An electrical cabinet on a facade robot, 400 mm wide and 400 mm high, has a hinged door at the back. This part is the door's outer wall: its two sides and its face. Rain and spray; the closed cabinet is to reach IP54.

Sizes count from the door's front edge and its underside.
- Top and bottom plates, 1.5 mm aluminium, lie on its ends within the 400 mm height. They and an inner frame, which presses on a gasket, are welded to it.
- Hinges on one side: M4 screws 11.5 mm from the edge, at heights of 76, 104, 296 and 324 mm.
- Latch keepers on the other side: M4 screws 9 mm from the edge, at 105 and 295 mm.
- The screws are driven from outside. The hinges go on with the door shut, when nobody can hold a nut inside.
- 50 a year.

One sheet makes both sides and the face, so no upright seam is left to leak. It is 1.5 mm 5052-H32, which bends and welds well, laser-cut, bent, and powder coated once the door is welded.

The door is 53 mm deep. Instead of two square corners it has a 27 × 27 mm bevel at each side, made with two 45° bends. The four upright folds stiffen the door over its whole height, so the face needs no ribs. In front of each bevel, 24.5 mm of flat side remain for hinges and keepers.

The skin is 397 mm high; the two end plates bring it to 400 mm and can be welded along their edges from outside.

Each screw gets a 5.4 mm hole for an M4 clinch nut, pressed in from inside before welding. The nuts stay in place when hinges or keepers are changed.

CAD program (FreeCAD, mm):

```python
"""Door skin. x points forward, z up; the door's front edge lies at x = -187, its underside at z = 0."""

import math

import FreeCAD as App
import Part
from FreeCAD import Vector

SIDES = (-1, 1)
CLINCH_HOLE = 5.4
SHEET, BEND_R = 1.5, 2
CAB, CAB_DEPTH, DOOR_FACE, DOOR_BEVEL, SEAM_GAP = 400, 183, 240, 27, 4
CAB_Y = CAB / 2
SEAM_X = -CAB_DEPTH - SEAM_GAP / 2
HINGE_Z = (90, 310)
HINGE_SCREW_X = 13.5
HINGE_SCREW_Z = 14
LATCH_Z = (105, 295)
KEEPER_SCREW = -11
FAR = Vector(0, 1, 0)
NEAR = Vector(0, -1, 0)


def drill(shape, points, face, d, depth):
    """Holes from points on a face that looks along face."""
    return shape.cut([Part.makeCylinder(d / 2, depth, p, face * -1) for p in points])


def rounded(points, r):
    """The edges of an open line through points, its corners rounded."""
    edges = []
    start = points[0]
    for a, p, b in zip(points, points[1:], points[2:]):
        u, v = (a - p).normalize(), (b - p).normalize()
        half = u.getAngle(v) / 2
        reach = r / math.tan(half)
        middle = p + (u + v).normalize() * (r / math.sin(half) - r)
        edges.append(Part.LineSegment(start, p + u * reach).toShape())
        edges.append(Part.Arc(p + u * reach, middle, p + v * reach).toShape())
        start = p + v * reach
    edges.append(Part.LineSegment(start, points[-1]).toShape())
    return edges


def inset(points, t):
    """An open line of points, moved t to its left."""
    ways = [(b - a).normalize() for a, b in zip(points, points[1:])]
    lefts = [Vector(-w.y, w.x, 0) for w in ways]
    pairs = zip(lefts[:1] + lefts, lefts + lefts[-1:])
    return [p + (a + b) * (t / (1 + a.dot(b))) for p, (a, b) in zip(points, pairs)]


def folded(points, t=SHEET, r=BEND_R):
    """The section of a sheet bent to the left: its outer face runs through points, the metal lies to their left."""
    inner = inset(points, t)
    edges = rounded(points, r + t)
    edges.append(Part.LineSegment(points[-1], inner[-1]).toShape())
    edges += rounded(inner[::-1], r)
    edges.append(Part.LineSegment(inner[0], points[0]).toShape())
    return Part.Face(Part.Wire(edges))


DOOR = [
    Vector(-CAB_DEPTH - SEAM_GAP, CAB_Y, 0),
    Vector(DOOR_BEVEL - DOOR_FACE, CAB_Y, 0),
    Vector(-DOOR_FACE, CAB_Y - DOOR_BEVEL, 0),
]
DOOR += [Vector(p.x, -p.y, 0) for p in DOOR[::-1]]
HINGE_SCREW_HEIGHTS = [z + s * HINGE_SCREW_Z for z in HINGE_Z for s in SIDES]

door = folded(DOOR).extrude(Vector(0, 0, CAB - 2 * SHEET))
door.translate(Vector(0, 0, SHEET))
door = drill(door, [Vector(SEAM_X + KEEPER_SCREW, -CAB_Y, z) for z in LATCH_Z], NEAR, CLINCH_HOLE, SHEET)
door = drill(door, [Vector(SEAM_X - HINGE_SCREW_X, CAB_Y, z) for z in HINGE_SCREW_HEIGHTS], FAR, CLINCH_HOLE, SHEET)

result = door
Part.show(result)
```
